An air fan on a survey boat needs an upright that joins its motor mount to a clamp on the pod below.

Heights are from the clamp's lower edge. The clamp is 38 mm high, with a square channel 15.2 mm wide, and has M4 bolts at 9 and 29 mm running fore and aft. The motor mount starts at 93 mm. Its channel is also 15.2 mm wide and ends at 149 mm, and it has M4 bolts at 107 and 133 mm in the same direction. The fan's axis is at 167 mm and pushes forward with 9 N. A separate filler, 11.7 mm square, can be bonded in at the top to support the upper bolts. The fan should move less than 0.5 mm under thrust. Weight this high up makes the boat roll, so keep it light. Outdoors, in spray; 40 a year.

Both channels suit a 15 mm square section, and a tube keeps weight off the top of the boat. I use 6063-T6 tube with 1.5 mm walls. Its 12 mm inside takes the filler with room for adhesive.

The weakest section is at the clamp's upper bolt, 138 mm below the fan. There, 9 N × 138 mm over 250 mm³, net of the holes, gives 5 MPa. Only 55 mm of tube is free between clamp and mount, so its bending moves the fan by about 0.03 mm. Strength and stiffness are both ample; the channels and the filler fix the size.

The tube is sawn to 145 mm. It fills the clamp from its lower edge, passes the top bolt by 12 mm and ends 4 mm short of the mount's channel. Four 4.5 mm holes go straight through both walls, drilled in one jig so that they line up with both fittings. The bare alloy resists fresh-water spray.

The model, in build123d:

```python
"""Arm, lying along x: its lower end, at the clamp's lower edge, is x = 0, and the bolts run along z.

ARM_Z (that lower edge) and the bolts' heights are measured from the boat's keel."""

from build123d import *

UP = (0, 0, 1)
CLEAR = {2: 2.4, 2.5: 2.9, 3: 3.4, 4: 4.5}  # clearance holes
TUBE, TUBE_WALL, TUBE_R = 15, 1.5, 0.5  # square tube: side, wall and corner radius
ARM_Z = 129
ARM_L = 145
CLAMP_BOLTS = (138, 158)
MOUNT_BOLTS = (236, 262)


def facing(at, way=UP):
    return Location(Plane(at, z_dir=way))


def bosses(points, way, d, length, mode=Mode.ADD):
    with Locations(*[facing(p, way) for p in points]):
        Cylinder(d / 2, length, align=(Align.CENTER, Align.CENTER, Align.MIN), mode=mode)


def holes(points, way, d, depth):
    bosses(points, way, d, depth, Mode.SUBTRACT)


def square_tube(length):
    with BuildPart() as tube:
        with BuildSketch(Plane.YZ):
            RectangleRounded(TUBE, TUBE, TUBE_R)
            Rectangle(TUBE - 2 * TUBE_WALL, TUBE - 2 * TUBE_WALL, mode=Mode.SUBTRACT)
        extrude(amount=length)
    return tube.part


with BuildPart() as arm:
    add(square_tube(ARM_L))
    holes([(z - ARM_Z, 0, -TUBE) for z in CLAMP_BOLTS + MOUNT_BOLTS], UP, CLEAR[4], 2 * TUBE)

result = arm.part
```
